A cabinet's two doors turn on upright pins at head and foot. The pins need a firm seat inside the hollow 1 mm steel bands above and below the doors. One design should serve both places.

- Band, inside: 898 wide and 38 deep front to back, with 19 mm radii at the front corners. Datum: middle of the band's outer front face; its inner front face lies 1 behind.
- Pin axes: 439 to each side, 18 behind the datum.
- Each pin screws into an M8 weld nut to DIN 929, with a 10.5 mm spigot, on the face away from the door.
- Load: 500 N sideways on a pin, 4.5 mm beyond the face toward the door; at the foot, also a door of about 17 kg.
- It closes the band's open end and is painted with it.
- 800 a year.

The sideways pull on the pin sets the thickness. In a 3 mm plate, 500 N acts 6 mm from mid-thickness and gives 3 Nm. Across the 27 mm of plate beside the nut hole that is about 74 MPa. A 1 mm plate would see over 500 MPa and fold.

It is a flat laser-cut blank of DC01, which welds readily to the 1 mm band. The outline is 897.5 × 37.5 mm, half a millimetre under the band's inside each way, so that it drops in before its edge is welded. The front corners follow the band at 19 mm radius; the rear ones are 2 mm.

Two 10.5 mm holes locate the weld nuts by their spigots. At least 4.3 mm of plate remains outside each hole. The plate is symmetrical left to right, so turned over it fits the other band.

The part in build123d (millimetres):

```python
"""Pivot plate. Closes the plinth's top and the header's underside."""

from build123d import *

WIDTH = 900
FRONT = 40
HALF = WIDTH / 2
THIN = 1
THICK = 3
CORNER = 20
WELD_PLAY = 0.5
SIDES = (-1, 1)
PIVOT_X = HALF - 11
PIVOT_Y = 18
PIVOT_NUT_D = 10.5


def pierce(plane, d, points, reach=THICK):
    """Holes through the sheet that lies at the plane."""
    with BuildSketch(plane) as holes:
        with Locations(*points):
            Circle(d / 2)
    extrude(holes.sketch, reach, both=True, mode=Mode.SUBTRACT)


with BuildPart() as plate:
    with BuildSketch(Plane.XY) as outline:
        with Locations((0, (FRONT - WELD_PLAY) / 2)):
            Rectangle(WIDTH - 2 * THIN - WELD_PLAY, FRONT - 2 * THIN - WELD_PLAY)
        fillet(outline.vertices().group_by(Axis.Y)[0], CORNER - THIN)
        fillet(outline.vertices().group_by(Axis.Y)[-1], 2)
    extrude(amount=THICK)
    pierce(Plane.XY, PIVOT_NUT_D, [(s * PIVOT_X, PIVOT_Y) for s in SIDES])

result = plate.part
```
